The skeleton of a robot's palm joins fingers and thumb to the wrist. Origin: middle of the wrist's flexion axis (x); y to the back, z to the fingers.

- Wrist: a 22 mm wide cross between two 6 x 8 mm flanged bushes (flange 1 mm); push rods on M4 screws at x = ±17.4, y = 13.
- Hinges parallel to z, tongues 11.4 mm over their bushes, 3 mm pins: thumb at (16, 0.4, 33), little finger's carrier at (-24, 6.8, 30). Two and one tendon conduits end beside them, and the carrier's return spring has one leg, of 0.75 mm wire, in the frame.
- Three finger brackets, backs at y = 10.2, pins at (x, z) = (21.5, 78.5), (3.5, 82.5), (-17, 72.5), fanned 0, 8.5 and 13 degrees; M2.5 screws 10.5 mm below.
- Circuit board, 27 x 18 mm, around (10, 52).
- Front and back covers, on M2 screws; two 2.2 mm tapping screws, at (x, z) = (-23.5, 53.5) and (8.5, 64.5), run from the back cover through the frame into the front one.
- Load: 300 N hanging in the fingers.
- 10,000 a year; light.

All the neighbours can hang on one plate behind them, which leaves the palm's inside free for conduits. So the frame is a back plate, 1.6 mm thick, from which ears, forks, ribs and bosses rise toward the palm. It is die-cast in A380 and parted in the plate, so everything draws to one side or the other. In sharp corners the casting would crack first and the die would wear, so ribs, lugs, ears, bosses and the thick band behind the brackets meet the plate in roots that are rounded by 0.5 mm. Beside the index bracket and round the heads of the brackets' screws only 0.35 mm is free, and the roots have 0.3 mm. The corners where ribs, lugs, ears and bosses run into one another, and the one where the band steps down by 1 mm beside the index finger, aren't drawn round; a note on the drawing asks for 0.5 mm there too.

The hanging load bends the plate most between fingers and wrist. A band makes it 3.5 mm thick behind the brackets, and a 3.2 mm rib, about 11 mm deep, runs down the middle toward the wrist. Two short ribs flank the index bracket's screw.

Only the hinges are milled: 24.2 mm between the wrist's ears, which leaves 0.1 mm beside each flange, and 11.6 mm in the two forks. Their bores are reamed in line. The conduits end in drilled seats, two in bosses beside the thumb and one in a wall beside the carrier's hinge.

CAD program (build123d, mm):

```python
"""Palm frame."""

import math
from build123d import *

DRAFT = 1.2
STOCK = 0.3
LEAD_IN = 0.3
ROOT_R, CLOSE_R = 0.5, 0.3  # cast roots; those where a bracket or a screw's head sits close
X, Y, Z = Vector(1, 0, 0), Vector(0, 1, 0), Vector(0, 0, 1)
PIN_D = 3
PIN_TIGHT = 0.02
BUSH = (PIN_D, 4.5, 2, 7.5, 0.75)  # bore, outside, width, flange, flange width, which is its wall
FORK = (5.5, 7.2)
FORK_R = 4
FORK_FACE, END_PLAY, FACED, FACING_D = 5.8, 0.1, 4.1, 6  # a fork's milled faces; the play at each flange; how far past the axis the cutter goes, and its diameter
TONGUE_FACE = FORK_FACE - END_PLAY - BUSH[4]
WEB = (3.4, 4.8)
WEB_START = 7.2
LARGE_R = 6.5
SMALL_R = 4.5
CORD_X = -2.5
STRONG_X = -1.2
LEG_HOLE = 1.2
CORD_HOLE = 1.1
CONDUIT_SEAT = 2.2
DEEP_SEAT = 2
LEG_Y = WEB[0] - LEG_HOLE / 2
SPREAD_PIN_L = 16  # its end stands in the palm frame, and keeps the bracket from turning; the frame's own forks take it too
SPREAD_Y = 3
BRACKET_SCREW = -10.5
FINGERS = {"index": (21.5, 78.5, 0), "middle": (3.5, 82.5, -8.5), "ring": (-17, 72.5, -13), "little": (-38.5, 57.5, -15.5)}  # spread axis x, z; fan
THUMB_AT, ARCH_AT, LUG = Vector(16, 0.4, 33), Vector(-24, 6.8, 30), (FORK[0], SPREAD_PIN_L / 2)
PALM_SCREWS, BOSS_D, BOSS_Y = [(-28.7, 12), (21, 11)], 4.6, -7
TIE_SCREWS = [(-23.5, 53.5), (8.5, 64.5)]
TIE_Y = -1
PLATE = (SPREAD_Y + FORK[1], SPREAD_Y + FORK[1] + 1.6)  # the frame's back plate
ARCH_ENTRY, ARCH_WALL = 8.4, 4.5  # the arch is the little finger's carrier; its conduit comes over the main rib
ARCH_STOP = -26.8  # the frame's edge, which the arch's plate meets nearly 3 degrees past flat
SWING_BOSS, SWING_WINDOW = (2.3, 5.9, 1), (2, 9.5, 13, 24)  # the conduits that swing the thumb pass the window, and enter two bosses from the back: radius, face, floor
PARTING, RIB, MAIN_RIB, BAND_Y, HEAD_ROOM = sum(PLATE) / 2, 1.8, 3.2, 13.7, 2.7  # the plate is thicker in a band behind the knuckles
EDGE_BAND, EDGE_BAND_Y = [(20, 50), (26.4, 50), (26.4, 70), (24, 80), (20, 80)], 12.7  # the band runs on, lower, under the cover's round edge
INDEX_RIBS = [((x, 62.4), (x, 68.8), width, 7.8) for x, width in ((16.5, 4.2), (25.6, 2.4))]  # on both sides of the index bracket's screw
PALM_BOARD_AT = Vector(10.2, 8.5, 52.4)
PALM_BOARD_HOLES = (-11.3, 11.3)
WRIST_BUSH = (6, 8, 5, 12, 1)
CROSS_HALF = 11
EAR, EAR_R = (CROSS_HALF + END_PLAY + WRIST_BUSH[4], 16.1), 6  # its milled inner face, and its outer
BALL_X = 21.2
BALL_Y = 13
BALL_IN = 3.8
BALL_BOSS = 4


def lean(depth, angle=DRAFT):
    return depth * math.tan(math.radians(angle))


def box(u0, u1, v0, v1):
    return [(u0, v0), (u1, v0), (u1, v1), (u0, v1)]


def bar(a, b, width):
    """The outline of a rib from a to b."""
    side = (Vector(b) - Vector(a)).normalized().cross(Z) * (width / 2)
    return [tuple(Vector(p) + side * k)[:2] for p, k in ((a, 1), (b, 1), (b, -1), (a, -1))]


def prism(points, axis, start, end, radius=0, taper=DRAFT):
    """An outline on the two other axes, drawn along the axis from start to end; it narrows by the taper. One point: a round of that radius."""
    k = "xyz".index(axis)
    along = (X, Y, Z)[k]
    plane = Plane(along * start, x_dir=(Y, Z, X)[k], z_dir=along * (end - start))
    flat = [tuple(plane.to_local_coords(Vector(*p[:k], start, *p[k:])))[:2] for p in points]
    with BuildPart() as solid:
        with BuildSketch(plane) as outline:
            if len(flat) == 1:
                with Locations(flat[0]):
                    Circle(radius)
            else:
                area = sum(p[0] * q[1] - p[1] * q[0] for p, q in zip(flat, flat[1:] + flat[:1]))
                Polygon(*flat[::1 if area > 0 else -1], align=None)
                if radius:
                    fillet(outline.vertices(), radius)
        extrude(amount=abs(end - start))
        if taper:
            draft(solid.faces().sort_by(Axis(plane.origin, plane.z_dir))[1:-1], plane, taper)
    return solid.part


def parted(points, axis, low, parting, high, radius=0):
    """The same, drafted both ways from the parting."""
    return prism(points, axis, parting, low, radius) + prism(points, axis, parting, high, radius)


def hole(at, along, d, depth, **more):
    return dict(at=[round(v, 3) for v in at], along=[round(v, 5) for v in along], d=d, depth=round(depth, 2), **more)


def tapped(at, along, size, depth):
    pitch = {1.6: 0.35, 2: 0.4, 2.5: 0.45, 3: 0.5, 4: 0.7}[size]
    return hole(at, along, round(size - pitch, 2), depth + 3 * pitch, tap=size, tap_depth=round(depth, 2))


def reamed(at, along, size, depth):
    return hole(at, along, round(size - 0.2, 1), depth, ream=round(size, 2), countersink=round(size + 2 * LEAD_IN, 1))


def in_line(centre, along, size, half):
    """One bore through two cheeks whose outer faces lie half from the centre, with a lead-in on both."""
    last = reamed(Vector(centre) - along * half, along, size, 2 * half + 1 + size / 2)
    return [hole(Vector(centre) + along * half, -along, last["d"], 3 + size / 2, countersink=last["countersink"]), last]


def seated(seat, depth, beyond):
    """A conduit's seat and its cord's hole. seat: the plane of its floor, whose z is the cord's line, so that the cord touches no edge."""
    start = seat.origin - seat.z_dir * depth
    return [hole(start, seat.z_dir, CONDUIT_SEAT, depth), hole(start, seat.z_dir, CORD_HOLE, depth + beyond)]


def facing(centre, along, up, face, sweep=6, reach=FACED):
    """Both cheeks of a hinge are milled in one set-up, by a cutter that points down between or beside them.
    Gives the hinge's plane, the distance of the cutter's two passes from the middle, their half length, and their depth past the axis."""
    return Plane(centre, x_dir=along, z_dir=up), face + (FACING_D if face == TONGUE_FACE else -FACING_D) / 2, sweep, reach


def faced(facings):
    """What those cutters take away."""
    with BuildPart() as cuts:
        for plane, offset, sweep, reach in facings:
            with BuildSketch(plane.offset(-reach)):
                with Locations((-offset, 0), (offset, 0)):
                    SlotCenterToCenter(2 * sweep, FACING_D, rotation=90)
            extrude(amount=2 * reach + 2)
    return cuts.solids()


def aim(y, z, radius=LARGE_R):
    """The way from that point along the tangent to a pulley on the x axis."""
    slant = math.asin(radius / math.hypot(y, z)) - math.atan(abs(y / z))
    return Vector(0, math.copysign(1, y) * math.sin(slant), math.cos(slant))


def drill(holes):
    """Cuts the holes into the piece that is being built."""
    bores = [(h, h.get("ream", h["d"]), h["depth"]) for h in holes]
    threads = [(h, h["tap"], h["tap_depth"]) for h in holes if "tap" in h]
    for group in filter(None, (bores, threads)):
        add([Solid.make_cylinder(d / 2, depth + 0.2, Plane(h["at"], z_dir=h["along"]).offset(-0.2)) for h, d, depth in group], mode=Mode.SUBTRACT)
    for h in filter(lambda h: "countersink" in h, holes):
        wide, narrow = h["countersink"] / 2 + 0.3, h["d"] / 2 - 0.1
        add(Solid.make_cone(wide, narrow, wide - narrow, Plane(h["at"], z_dir=h["along"]).offset(-0.3)), mode=Mode.SUBTRACT)


def pin_hole(centre, along=X, half=FORK[1]):
    return in_line(centre, along, PIN_D - PIN_TIGHT, half)


def finger_place(name):
    x, z, fan = FINGERS[name]
    return Pos(x, 0, z) * Rot(0, fan, 0)


def on_finger(name, x, z):
    spot = (finger_place(name) * Pos(x, 0, z)).position
    return spot.X, spot.Z


def frame_lugs(centre, toward, wall=0):
    """The fork of an upright hinge, standing on the back plate; its lugs run on as walls for that length, and flare toward the plate."""
    grow, reach = lean(PARTING - centre.Y), centre.X + FORK_R + wall
    with BuildPart() as lugs:
        for s in (1, -1):
            add(prism(box(centre.X - 12, reach + 8, *sorted((centre.Z + s * (LUG[0] - grow), centre.Z + s * (LUG[1] + grow)))), "y", PARTING, centre.Y - 6))
        with BuildSketch(Plane.XY.offset(centre.Z)):
            with Locations((centre.X, centre.Y)):
                Circle(FORK_R)
            if wall:
                Polygon(*box(centre.X, reach, centre.Y - FORK_R, centre.Y), align=None)
            Polygon((centre.X - FORK_R, centre.Y), (reach, centre.Y), (reach + toward, PARTING), (centre.X - FORK_R - grow, PARTING), align=None)
        extrude(amount=12, both=True, mode=Mode.INTERSECT)
    return lugs.part


def lug_feet(centre, reach):
    """The outlines of those lugs at the parting, up to that far past their round ends."""
    grow = lean(PARTING - centre.Y)
    return [(box(centre.X - FORK_R - grow, centre.X + FORK_R + reach, *sorted((centre.Z + s * (LUG[0] - grow), centre.Z + s * (LUG[1] + grow)))),) for s in (1, -1)]


def foot(face, points, radius=0.2, root=ROOT_R):
    """The foot of a rib or boss on that face, with its rounded root. It lies 0.01 inside the rib and the plate, so that their faces cross and don't just touch."""
    way = math.copysign(1, face - PARTING)
    with BuildPart() as solid:
        add(prism(box(-50, 50, -20, 100), "y", face - way * 0.5, face - way * 0.01, taper=0))
        add(prism(points, "y", PARTING - way * 0.5, face + way, radius))
        fillet(solid.faces().filter_by(Axis.Y).sort_by(Axis((0, 0, 0), Y * way))[-2].inner_wires()[0].edges(), root)
    return solid.part


def rooted(outline, face, feet):
    """A plate from the parting to that face, with the rounded roots of all that stands on it. feet: outline, radius of its corners or of a round, radius of the root."""
    way = math.copysign(1, face - PARTING)
    with BuildPart() as plate:
        add(prism(box(-60, 60, -30, 110), "y", PARTING - way, face, taper=0))
        for shape in feet:
            add(foot(face, *shape))
        add(prism(outline, "y", PARTING, face + way * (ROOT_R + 0.1)), mode=Mode.INTERSECT)
    return plate.part


def head_room(name):
    """Room in the band for the head of a knuckle bracket's screw."""
    with BuildPart() as room:
        add(prism([on_finger(name, 0, BRACKET_SCREW)], "y", PLATE[1], BAND_Y + 1, HEAD_ROOM, -DRAFT))
        fillet(room.faces().sort_by(Axis.Y)[0].edges(), CLOSE_R)
    return room.part


def swing_seats():
    return [Plane((THUMB_AT.X + x, SWING_BOSS[1] + SWING_BOSS[2], THUMB_AT.Z - CORD_X), z_dir=-Y) for x in (-LARGE_R, LARGE_R)]


def arch_seat():
    along = aim(-ARCH_ENTRY, -WEB_START, SMALL_R)
    return Plane(ARCH_AT + Vector(WEB_START, -ARCH_ENTRY, CORD_X), z_dir=(-along.Z, along.Y, 0)).offset(DEEP_SEAT + 0.4 - (ARCH_WALL + 0.2) / along.Z)


def cast_palm_frame():
    """A ribbed back plate with the wrist's ears, the forks of thumb and arch, and the covers' bosses."""
    notch, grow = FORK[0] - lean(PARTING - ARCH_AT.Y), lean(PARTING)
    edge, low, high = ARCH_AT.X + WEB_START, ARCH_AT.Z - notch, ARCH_AT.Z + notch
    outline = [(-28, 9.4), (23.2, 8.5), (26.6, 23), (27, 60), (27, 82.5), (13, 85), (3, 87), (-10, 79), (-23, 76), (-27, 68), (ARCH_STOP, 56), (ARCH_STOP, 42), (-28.4, 39), (-28.4, high),
               (edge - 1.2, high), (edge, high - 1.2), (edge, low + 1.2), (edge - 1.2, low), (-28.4, low), (-31.4, 15), (-30.9, 11.2)]
    ribs = [((-14.2, 11.5), (-9, 34), 4.4, 0), ((-9.6, 33), (-5.4, 63), MAIN_RIB, 0), ((14, 17), (25, 25.4), 4.6, 3), ((25.2, 23.6), (25.4, 64), 2.6, -0.5),
            ((-5.5, 63.4), (26.4, 63.4), MAIN_RIB, 7), (TIE_SCREWS[0], (-6.4, 54), RIB, 7.5), ((-19, 37), TIE_SCREWS[0], RIB, 7), ((-5.3, 60), (-5.3, 79), 3, 7.8), ((13.1, 63), (13.1, 81), 3.6, 8.6)]
    band = [(-26, 48.5), (23, 48.5), (23, 82.4), (13, 84.3), (3, 86.2), (-9.8, 78.3), (-22.5, 75.3), (-26, 68)]
    # What stands on the plate's two faces, and on the pad between the thumb's lugs; the ears' feet end where the ears slope down to the plate
    front_ears, back_ears = ([(box(*sorted((s * (EAR[0] - STOCK - grow), s * (EAR[1] + grow))), -9, end),) for s in (1, -1)] for end in (21.7, 18))
    pad = box(THUMB_AT.X - LARGE_R, THUMB_AT.X + LARGE_R, THUMB_AT.Z - 6.5, THUMB_AT.Z + 6.5)
    on_pad = [*lug_feet(THUMB_AT, 3.4), *[([(seat.origin.X, seat.origin.Z)], SWING_BOSS[0]) for seat in swing_seats()]]
    front = [*[(bar(*rib[:3]),) for rib in ribs], *[(bar(*rib[:3]), 0.2, CLOSE_R) for rib in INDEX_RIBS], *front_ears, (pad,), *on_pad, *lug_feet(ARCH_AT, 10),
             (box(edge - 0.2, edge + 6.3, ARCH_AT.Z + CORD_X - 3.7, ARCH_AT.Z + CORD_X + 2.8),), *[([spot], BOSS_D / 2) for spot in PALM_SCREWS + TIE_SCREWS],
             *[([(PALM_BOARD_AT.X + x, PALM_BOARD_AT.Z)], 2) for x in PALM_BOARD_HOLES]]
    with BuildPart() as frame:
        add(rooted(outline, PLATE[0], front))
        add(rooted(outline, PLATE[1], [(band, 1.5), (EDGE_BAND, 1.5), *back_ears]))
        add([prism(box(*SWING_WINDOW), "y", PARTING, end, 2.5, -DRAFT) for end in (PLATE[0] - 1, PLATE[1] + 1)], mode=Mode.SUBTRACT)
        add([prism(bar(a, b, width), "y", PARTING, top) for a, b, width, top in ribs + INDEX_RIBS])
        add(prism(band, "y", PARTING, BAND_Y, 1.5))
        add(prism(EDGE_BAND, "y", PARTING, EDGE_BAND_Y, 1.5))
        add([head_room(name) for name in ("index", "middle", "ring")], mode=Mode.SUBTRACT)
        for s in (1, -1):
            with BuildPart(mode=Mode.ADD):
                add(parted(box(*sorted((s * (EAR[0] - STOCK - grow), s * (EAR[1] + grow))), -9, 26), "y", -9, PARTING, 18))
                add([prism(box(*sorted((s * EAR[1], s * (BALL_X - BALL_IN))), -BALL_BOSS, BALL_BOSS), "y", PARTING, end, taper=0.5) for end in (BALL_Y - BALL_BOSS, 18)])
                with BuildSketch(Plane.YZ):
                    Circle(EAR_R)
                    Polygon((-EAR_R, 0), (0, -EAR_R), (PARTING, -EAR_R - 0.3), (BALL_Y + BALL_BOSS, -2.6), (BALL_Y + BALL_BOSS, 2.2), (BALL_Y + 1.5, 5.6), (PLATE[1], 22), (2.5, 21), (-5.2, 3), align=None)
                extrude(amount=20, both=True, mode=Mode.INTERSECT)
        add(frame_lugs(THUMB_AT, 4))
        add(frame_lugs(ARCH_AT, 0.3, 10))
        add(rooted(pad, THUMB_AT.Y + WEB_START + 1, on_pad))
        add([prism([(seat.origin.X, seat.origin.Z)], "y", PARTING, SWING_BOSS[1], SWING_BOSS[0]) for seat in swing_seats()])
        for reach, top in ((6, 0), (ARCH_WALL, ARCH_AT.Y - ARCH_ENTRY - 3.8)):  # seat of the arch's conduit and spring
            add(prism(box(edge - 0.2, edge + reach + 0.3, ARCH_AT.Z + CORD_X - 3.7, ARCH_AT.Z + CORD_X + 2.8), "y", PARTING, top))
        add([prism([spot], "y", PARTING, top, BOSS_D / 2) for spots, top in ((PALM_SCREWS, BOSS_Y), (TIE_SCREWS, TIE_Y)) for spot in spots])
        add([prism([(PALM_BOARD_AT.X + x, PALM_BOARD_AT.Z)], "y", PARTING, PALM_BOARD_AT.Y, 2) for x in PALM_BOARD_HOLES])
    return frame.part


def bracket_screw(name):
    x, z = on_finger(name, 0, BRACKET_SCREW)
    return Vector(x, PLATE[1], z)


def bracket_seat(name):
    """The holes for a knuckle bracket's screw and for the end of its spread pin."""
    x, z, _ = FINGERS[name]
    return [hole(bracket_screw(name), -Y, 2.7, 2.6), hole((x, BAND_Y, z), -Y, PIN_D + 0.1, BAND_Y - PLATE[0] + 1.2)]


def frame_facings():
    return [facing((0, 0, 0), X, -Z, EAR[0], EAR_R + 0.3, EAR_R + 0.3), facing(THUMB_AT, Z, -Y, FORK_FACE, FACED), facing(ARCH_AT, Z, -X, FORK_FACE)]


def frame_holes():
    deep = PLATE[1] - SWING_BOSS[1] - SWING_BOSS[2]
    swings = [h for seat in swing_seats() for h in (hole(seat.offset(-deep).origin, -Y, 3.2, deep - DEEP_SEAT), *seated(seat, deep, 1.5))]
    return [*in_line((0, 0, 0), X, WRIST_BUSH[1], EAR[1]), *[tapped((s * (BALL_X - BALL_IN), BALL_Y, 0), -X * s, 4, 7) for s in (1, -1)],
            pin_hole(THUMB_AT, -Z, LUG[1])[-1], pin_hole(ARCH_AT, Z, LUG[1])[-1], *swings,
            *seated(arch_seat(), DEEP_SEAT + 1.4, 4), hole(ARCH_AT + Vector(WEB_START - 0.2, LEG_Y, STRONG_X), X, LEG_HOLE, 2.6),
            *[h for name in ("index", "middle", "ring") for h in bracket_seat(name)], *[hole((x, BAND_Y, z), -Y, 2.4, BAND_Y - TIE_Y + 1) for x, z in TIE_SCREWS],
            *[tapped((x, y, z), Y * way, 2, 5.5) for x, z in PALM_SCREWS for y, way in ((BOSS_Y, 1), (PLATE[1], -1))],
            *[tapped(PALM_BOARD_AT + X * x, Y, 1.6, 4.2) for x in PALM_BOARD_HOLES]]


casting = cast_palm_frame()
holes = frame_holes()
cuts = faced(frame_facings())

with BuildPart() as piece:
    add(casting)
    for cut in cuts:
        add(cut, mode=Mode.SUBTRACT)
    drill(holes)

result = piece.part
```
